- A display gear at each end of a toy's cross shaft, seen through a clear window. It runs at 88 rpm and turns two neighbours.
- Datum: the shaft's shoulder, measured outward. The shaft narrows there from 2 to 1.6 mm, in a 45° cone from 0.1 to 0.3, and ends at 6.7. Under the hub a knurl stands 0.1 mm proud of the 1.6 mm.
- Second display gear: 25 teeth, module 0.8, axis 20.1 mm away, teeth from 0 to 2.8.
- Light ball: rim of 45 teeth, module 0.8, axis 28.1 mm away, teeth from -0.5 to 2.3.
- Inboard, a 5 mm thrust pad ends at -0.2 and the chassis wall at -0.7. Outboard, a 5.6 mm boss on the window starts at 4.2; its 2.8 mm hole clears the shaft's end.
- Worst torque: 15 mN m, when a neighbour jams and a clutch upstream slips.
- Indoors, dry, no grease on show. 400,000 a year.

The pitch and the 20.1 mm centre distance settle the teeth: 25 of module 0.8, on a 20 mm pitch circle, with 0.1 mm of extra centre distance for free running. At 15 mN m the tooth force is only 1.5 N, so coloured ABS, injection moulded, is strong enough and looks right behind the window.

The teeth are 2.8 mm wide and overlap the ball's rim by 2.3 mm. Five spokes of 1.6 mm make the turning visible, and the rim keeps 1.3 mm under the tooth roots.

The hub is 5.8 mm across and 4 mm long, which leaves 0.2 mm to the window's boss. Its 1.58 mm bore presses on the knurl, and the lead-in on the back seats on the shaft's shoulder. The gate sits in a dimple in the back, beyond the edge of the thrust pad.

The part in build123d (millimetres):

```python
"""Side gear."""

from math import acos, cos, degrees, pi, radians, sin, tan
from build123d import *

WALL = 1.3
DRAFT = 1
LOW_DRAFT = 0.6
PLAY = 0.2  # running clearance and end float
LEAD_IN = 0.3
RELIEF = 0.5  # corner radius of the openings between the spokes
TAIL = 1.6
GRIP = 0.02  # on the plain shaft; the knurl under the hub stands 0.1 proud of it
TAIL_BORE = TAIL - GRIP
DIMPLE, DIMPLE_DEPTH = 2, 0.5  # sunk round a gate, so that its stub stays under a face that runs
STUB = 3.2  # pin of the second display gear, whose hub is as wide as this one
DOME_X = 43.5
SIDE_MODULE = 0.8
SIDE_TEETH = 25
SIDE_GEAR_T = 2.8
SIDE_GEAR_HUB, SIDE_SPOKES = 4, 5
BALL_R = 16.6
SPONSON_X = 41.6
RIM_R = 9
TYRE_W = 3.2
MODULE = 0.5
PRESSURE = 20
BACKLASH = 0.08
PINION_W = 3.8
TURRET_CROWN_T = 1.3
GEAR_W = 2
BALL_X = SPONSON_X + PLAY
GATES = {
    "Light ball": ((0, 0), DOME_X - BALL_X + BALL_R), "Spoked gear": ((0, 3.4), 0),
    "Wheel": ((4.5, 0), 0), "Tyre": ((0, RIM_R + 0.5), TYRE_W), "Second gear": ((5, 0), GEAR_W), "Flat back": ((4, 0), 0),
    "Crown pinion": ((2.7, 0), PINION_W), "Axle pinion": ((3.1, 0), 0), "Turret crown": ((5.2, 0), -TURRET_CROWN_T),
    "Crown idler": ((4.3, 0), -WALL),
}


def slope(height, draft=DRAFT):
    return abs(height) * tan(radians(draft))


def polar(r, angle, centre=(0, 0)):
    return centre[0] + r * cos(radians(angle)), centre[1] + r * sin(radians(angle))


def prism(face, start, end, plane=Plane.XY):
    return plane * Solid.extrude(Pos(0, 0, start) * face, (0, 0, end - start))


def post(at, d, root, tip, draft=LOW_DRAFT):
    """A drafted round post, or the pin that cores a hole, of diameter d at its tip."""
    plane = Plane((at[0], at[1], root), x_dir=(1, 0, 0), z_dir=(0, 0, tip - root))
    if not draft:
        return Solid.make_cylinder(d / 2, abs(tip - root), plane)
    return Solid.make_cone(d / 2 + slope(tip - root, draft), d / 2, abs(tip - root), plane)


def rod(at, d, start, end, plane=Plane.XY):
    return plane * post(at, d, start, end, 0)


def turned(profile, plane=Plane.XY):
    """A profile (r, z) turned about the plane's normal."""
    return plane * Solid.revolve(Face(Wire.make_polygon([(r, 0, z) for r, z in profile])), 360, Axis.Z)


def bore(at, d, start, end, draft=0):
    """A hole with a lead-in at its start; it has the diameter d at its end."""
    lead, mouth = LEAD_IN if end > start else -LEAD_IN, d / 2 + slope(end - start, draft)
    return Pos(at[0], at[1]) * turned([(0, start), (mouth + LEAD_IN, start), (mouth, start + lead), (d / 2, end), (0, end)])


def dimple(gate, way):
    """The recess round a gate on a face that looks up (1) or down (-1)."""
    at, face = GATES[gate]
    return post(at, DIMPLE, face, face - way * DIMPLE_DEPTH, 10)


def tip_radius(teeth, module=MODULE, shift=0):
    return module * (teeth / 2 + 1 + shift)


def spur(teeth, start, end, module=MODULE, shift=0):
    """Involute teeth between two levels, with a tooth on +x."""
    pitch, angle = module * teeth / 2, radians(PRESSURE)
    base, tip, root = pitch * cos(angle), tip_radius(teeth, module, shift), pitch - module * (1.25 - shift)
    thick = module * (pi / 2 + 2 * shift * tan(angle)) - BACKLASH / 2

    def half_tooth(r):
        roll = acos(base / max(r, base))
        return degrees(thick / (2 * pitch) + tan(angle) - angle - tan(roll) + roll)

    foot = max(base, root)
    radii = (foot, (foot + tip) / 2, tip)
    edges = []
    for middle in (k * 360 / teeth for k in range(teeth)):
        rising, falling = ([polar(r, middle + side * half_tooth(r)) for r in radii] for side in (-1, 1))
        gap = polar(root, middle + half_tooth(root)), polar(root, middle + 360 / teeth - half_tooth(root))
        edges += [Edge.make_three_point_arc(*rising), Edge.make_line(rising[-1], falling[-1])]
        edges += [Edge.make_three_point_arc(*falling[::-1]), Edge.make_line(*gap)]
        if root < base:
            edges += [Edge.make_line(falling[0], gap[0]), Edge.make_line(gap[1], polar(base, middle + 360 / teeth - half_tooth(base)))]
    return prism(Face(Wire(edges)), start, end)


def spoke_windows(inner, outer, count, spoke, start, end):
    """The openings between the spokes of a wheel; a spoke lies on +y."""
    with BuildSketch() as windows:
        Circle(outer)
        Circle(inner, mode=Mode.SUBTRACT)
        with PolarLocations(outer, count, 90):
            Rectangle(2 * outer, spoke, mode=Mode.SUBTRACT)
        fillet(windows.vertices(), RELIEF)
    return [prism(face, start, end) for face in windows.faces()]


hole = TAIL_BORE

rim = SIDE_MODULE * (SIDE_TEETH / 2 - 1.25) - 1.3
with BuildPart() as gear:
    add(spur(SIDE_TEETH, 0, SIDE_GEAR_T, SIDE_MODULE))
    add(rod((0, 0), STUB + 2.6, 0, SIDE_GEAR_HUB))
    add(spoke_windows(4.4, rim, SIDE_SPOKES, 1.6, 0, SIDE_GEAR_T), mode=Mode.SUBTRACT)
    add([bore((0, 0), hole, 0, SIDE_GEAR_HUB), dimple("Spoked gear", -1)], mode=Mode.SUBTRACT)

result = gear.part
```
